A gas spring helps to lift a small robot's forearm, and this piece gives its upper eye a pivot under the elbow housing. Take that pivot as datum. The housing's flat underside is 23 mm above it, with two M3 threads 10.4 and 16.4 mm forward, in a plane 7 mm to one side of the spring's centre plane. The spring's eye is 6.6 mm thick and turns on a shoulder screw with an M4 thread. The spring pushes with 140 N, always partly upward, but its direction swings up to about 70° either way from vertical as the elbow moves. A round hub of 26 mm radius, centred 29.7 mm rearward and 9 mm above the pivot, must stay clear. Indoor use; 20 a year.

The spring pushes partly upward, but its sideways part tips the foot about its edge. That pulls a screw with about 200 N at worst, so two M3 screws are enough. Both lie forward, because the hub takes the space behind.

I mill it from 6061, 7 mm thick, as a foot of 22.5 × 6 mm with a leaning leg 8 mm wide. At 4 mm either side of its centre line, the leg passes the hub with 0.7 mm to spare. Its near face is 3.5 mm from the spring's centre plane, just clear of the 6.6 mm eye.

The cutter runs round the outline and can't leave the two inside corners between leg and foot sharp, so both have a radius of 1 mm. The leg's lean opens the forward corner, where the radius takes only 0.85 mm of the foot. A larger one would run under the nearer screw's head, which starts 0.9 mm from the leg.

The worst push is nearly square to the leg, 17 mm below the foot: 140 × 17 = 2,400 N mm on a section modulus of 75 mm³, or 32 MPa. The 7 mm offset adds at most about 15 MPa. Both are low for 6061. The M4 thread runs through the full 7 mm.

The part in FreeCAD (millimetres):

```python
"""Spring lug. Hangs under the elbow housing; its origin is on the elbow axis."""

import math

import FreeCAD as App
import Part
from FreeCAD import Vector

ROLL_ABOVE = 41
CLEAR = {2.5: 2.9, 3: 3.4, 4: 4.5, 5: 5.5, 6: 6.6}
UP = Vector(0, 0, 1)
OVER = Vector(0, 1, 0)


def polar(r, angle):
    return r * math.cos(math.radians(angle)), r * math.sin(math.radians(angle))


SPRING_CRANK = polar(31, 197)
SPRING_Z = 56
LUG_Z = (SPRING_Z + 3.5, SPRING_Z + 10.5)
LUG_SCREWS, LUG_EYE, LUG_FOOT, LUG_FOOT_T, LUG_ROOT = (-46, -40), 8, (-49.5, -27), 6, -32.5
LUG_CORNER = 1  # left by the cutter; a larger one would run under the nearer screw's head
HOUSING_LOW = -27


def drilled(shape, points, way, d, depth):
    return shape.cut([Part.makeCylinder(d / 2, depth, p, way * -1) for p in points])


top = ROLL_ABOVE + HOUSING_LOW
thickness = LUG_Z[1] - LUG_Z[0]

# leg, round at the eye and ending inside the foot
eye = Vector(*SPRING_CRANK, LUG_Z[0])
root = Vector(LUG_ROOT, top - LUG_FOOT_T + 1, LUG_Z[0])
along = root - eye
along.normalize()
along = along * (LUG_EYE / 2)
across = Vector(-along.y, along.x, 0)
side = Part.Wire([
    Part.Arc(eye + across, eye - along, eye - across).toShape(),
    Part.LineSegment(eye - across, root - across).toShape(),
    Part.LineSegment(root - across, root + across).toShape(),
    Part.LineSegment(root + across, eye + across).toShape(),
])
leg = Part.Face(side).extrude(UP * thickness)

foot = Part.makeBox(LUG_FOOT[1] - LUG_FOOT[0], LUG_FOOT_T, thickness,
                    Vector(LUG_FOOT[0], top - LUG_FOOT_T, LUG_Z[0]))
part = leg.fuse(foot).removeSplitter()

middle = Vector(LUG_ROOT, top - LUG_FOOT_T, sum(LUG_Z) / 2)
upright = [e for e in part.Edges if e.BoundBox.ZLength > thickness / 2]
upright.sort(key=lambda e: (e.CenterOfMass - middle).Length)
part = part.makeFillet(LUG_CORNER, upright[:2])  # between leg and foot

part = drilled(part, [Vector(*SPRING_CRANK, LUG_Z[1])], UP, 4, thickness)
part = drilled(part, [Vector(x, top, sum(LUG_Z) / 2) for x in LUG_SCREWS], OVER, CLEAR[3], LUG_FOOT_T)

result = part
Part.show(result)
```
